Two clamps hold a steel cable conduit under a sloping water pipe, 159 mm outside; that makes 200 clamps a year. The conduit, 21.3 mm outside and about half a kilogram, is welded to the underside of both clamps first. The pair is then pushed along the painted pipe from its open end and must stay put on a 9 degree slope. It all stands outdoors, close to the ground, and the crew may want to loosen and shift the clamps later.

The clamp has to slide first and grip later, so it is an open ring closed by one bolt. Its bore is 159.1 mm, just 0.05 mm a side over the bare pipe, and the ring springs open over paint. Closing that play takes about 0.3 mm of the 5 mm gap between the ears, so the bolt still pulls after the paint has settled.

I make it from mild steel strip, 20 × 3.04 mm, which welds readily to the conduit. The strip is cut with its holes, the ears are bent up and the ring is rolled. The ears stand on top, away from the conduit, and carry 9 mm holes for an M8 bolt, 103 mm from the pipe's centre. That lifts the bolt's head clear of the bends, where a spanner reaches it.

Bare mild steel would rust out there, so clamps and conduit are painted once they are welded together. The bolt and its lock nut are stainless, and as stainless tends to seize on stainless, the thread gets anti-seize paste. So the crew can still loosen them years later, and the nut's nylon insert locks all the same.

The part in FreeCAD (millimetres):

```python
"""Hoop."""

import FreeCAD as App
import Part
from FreeCAD import Vector
from math import asin, cos, degrees, radians, sin

MAIN_D = 159
SHEET = 3.04
HOOP_W = 20
HOOP_GAP = 5
HOOP_EAR = 30
HOOP_BOLT_Z = 103
HOOP_R = MAIN_D / 2 + 0.05


def at(y, z):
    """A point of the profile, on the hoop's low x side."""
    return Vector(-HOOP_W / 2, y, z)


def polar(r, turn):
    return r * cos(radians(turn)), r * sin(radians(turn))


HOOP_SPLAY = degrees(asin((HOOP_GAP / 2 + 2 * SHEET) / (HOOP_R + 2 * SHEET)))
HOOP_EAR_Z = (HOOP_R + 2 * SHEET) * cos(radians(HOOP_SPLAY))
HOOP_TOP = HOOP_EAR_Z + HOOP_EAR

edges = []
for r, gap, bend in ((HOOP_R, HOOP_GAP / 2, 2 * SHEET), (HOOP_R + SHEET, HOOP_GAP / 2 + SHEET, SHEET)):
    edges.append(Part.Arc(at(*polar(r, 90 - HOOP_SPLAY)), at(0, -r), at(*polar(r, 90 + HOOP_SPLAY))).toShape())
    # middle of the bend, seen from the bend's centre
    dy, dz = polar(bend, 225 - HOOP_SPLAY / 2)
    for side in (1, -1):
        start = at(*polar(r, 90 - side * HOOP_SPLAY))
        middle = at(side * (gap + bend + dy), HOOP_EAR_Z + dz)
        end = at(side * gap, HOOP_EAR_Z)
        edges.append(Part.Arc(start, middle, end).toShape())
        edges.append(Part.makeLine(end, at(side * gap, HOOP_TOP)))
for side in (1, -1):
    edges.append(Part.makeLine(at(side * HOOP_GAP / 2, HOOP_TOP), at(side * (HOOP_GAP / 2 + SHEET), HOOP_TOP)))

profile = Part.Face(Part.Wire(Part.sortEdges(edges)[0]))
piece = profile.extrude(Vector(HOOP_W, 0, 0))
piece = piece.cut(Part.makeCylinder(4.5, 20, Vector(0, -10, HOOP_BOLT_Z), Vector(0, 1, 0)))

result = piece
Part.show(result)
```
